- Closes the rod end of a small hydraulic cylinder on an underwater arm, guides the rod and keeps oil in and sea water out. Two a year.
- Datum: the barrel's end face; depths run inward.
- Barrel: 54 mm outside. Thread M44 x 1.5 to a depth of 12 mm, then a 41.5 mm bore from 15 to 33 mm. A 6 mm oil port is centred at 29 mm and must stay open.
- The 40 mm piston stops against the gland at a depth of 24 mm.
- Rod: 20 mm. Its eye comes to within 15 mm outside the barrel's face.
- Bought parts to house: bush 20 x 23 x 10, glide ring in a groove 20 x 24.9 x 2.2, wiper 20 x 28 x 5 with a lip 2 mm proud, O-ring 37 x 2.5.
- Oil at 18 MPa.

All features but the two spanner holes are round about the rod's axis, so the gland is turned from 6061 bar, drilled and anodised.

From the oil outward the bore holds the bush, the rod's seal and the wiper. The bush lies in oil, which lubricates it, and the wiper meets the grit first. Between them the bore is 20.2 mm, so the rod never touches the aluminium.

The outside has a 41.44 mm spigot with the O-ring's groove, and behind it the thread. The seal is thus inside the thread, which stays free of pressure. The hardest push comes from the piston at the end of its stroke: 1,257 mm² x 18 MPa = 22.6 kN. Over 8 mm of M44 thread, about half of it metal, that is 41 MPa in shear.

The spigot ends at exactly 24 mm, where it stops the piston and leaves the port clear by 2 mm. The flange is 8 mm high, so the wiper's lip still clears the rod eye by 5 mm. Two 4 mm holes take a pin spanner.

The model, in OpenSCAD:

```openscad
// Cylinder gland. From the oil outward it holds a bush, the rod's seal and a wiper.
// The barrel's end face is z = 0, and z rises outward, so depths in the barrel are negative.

$fn = 96;
eps = 0.01;

// the groove of every piston, rod and shaft seal that slides under 18 MPa
GLIDE_DEPTH = 2.45;
GLIDE_W = 2.2;
BUSH_D = 23;
BARREL_D = 54;
ROD_D = 20;
GLAND_THREAD = 44;
GLAND_BORE = 41.5;
GLAND_L = 24;
ROD_BUSH_L = 10;
WIPER = [28, 5];

ROD_SEAL_Z = -6;
WIPER_Z = 3;

r = BARREL_D / 2;
bore = ROD_D / 2 + 0.1;
spigot = GLAND_BORE / 2 - 0.03;
thread = GLAND_THREAD / 2;
bush = BUSH_D / 2;
wiper = WIPER[0] / 2;

// The four corners of a groove round z, in rising order, or falling if width is negative.
function groove(r, root, z, width) = [
    [r, z - width / 2],
    [root, z - width / 2],
    [root, z + width / 2],
    [r, z + width / 2]
];

module gland_body() {
    rotate_extrude()
        polygon([
            [bore, ROD_BUSH_L - GLAND_L],
            [bush, ROD_BUSH_L - GLAND_L],
            [bush, 0.5 - GLAND_L],
            [bush + 0.4, -GLAND_L],
            [spigot - 0.5, -GLAND_L],
            [spigot, 0.5 - GLAND_L],
            each groove(spigot, GLAND_BORE / 2 - 2, -20.5, 3.3),
            [spigot, -12],
            [thread - 1, -12],
            [thread, -11],
            [thread, -3],
            [20.8, -3],
            [20.8, 0],
            [r, 0],
            [r, 7],
            [r - 1, 8],
            [wiper + 0.4, 8],
            [wiper, 7.5],
            [wiper, WIPER_Z],
            [bore, WIPER_Z],
            each groove(bore, ROD_D / 2 + GLIDE_DEPTH, ROD_SEAL_Z, -GLIDE_W)
        ]);
}

difference() {
    gland_body();

    // for a pin spanner
    for (x = [-20, 20])
        translate([x, 0, 8 - 5])
            cylinder(d = 4, h = 5 + eps);
}
```
